- Protects the outside of a stator's end winding from the earthed metal cup around it. One at each end of a 400 V motor, 8,000 a year.
- The end winding is 56 mm across and lies 3 to 25 mm from the core's face.
- The cup has four screw bosses. They lean inward with depth and come to 28.8 mm from the axis at 27 mm from the core.
- The cup's floor is 30 mm from the core.
- Leads are already laced on; a thermal switch follows.
- The stator is impregnated with varnish afterwards, and works in warm oil at up to about 130 °C.

Between the winding, at 28 mm radius, and the cup's bosses there is only about 0.8 mm. A moulded sleeve would need its own tool and play to slip over a laced winding. Tape follows the winding as it is, so I wind class F polyester tape round it.

The wrap is 0.3 mm thick, which leaves about 0.5 mm to the bosses. It is 27 mm long and starts at the core's face, so it bridges the 3 mm gap before the winding and runs 2 mm past its end. It stays 3 mm short of the cup's floor.

It goes on before impregnation. The varnish then soaks through and bonds tape and winding, and nothing else has to hold it.

The part in FreeCAD (millimetres):

```python
"""Coil wrap. Insulating tape round an end winding, between it and the cup's screw bosses."""

import FreeCAD as App
import Part
from FreeCAD import Vector

COIL_D = 56
WRAP_T = 0.3
WRAP_L = 27

bore = COIL_D
d = COIL_D + 2 * WRAP_T
length = WRAP_L

result = Part.makeCylinder(d / 2, length).cut(Part.makeCylinder(bore / 2, length))
Part.show(result)
```
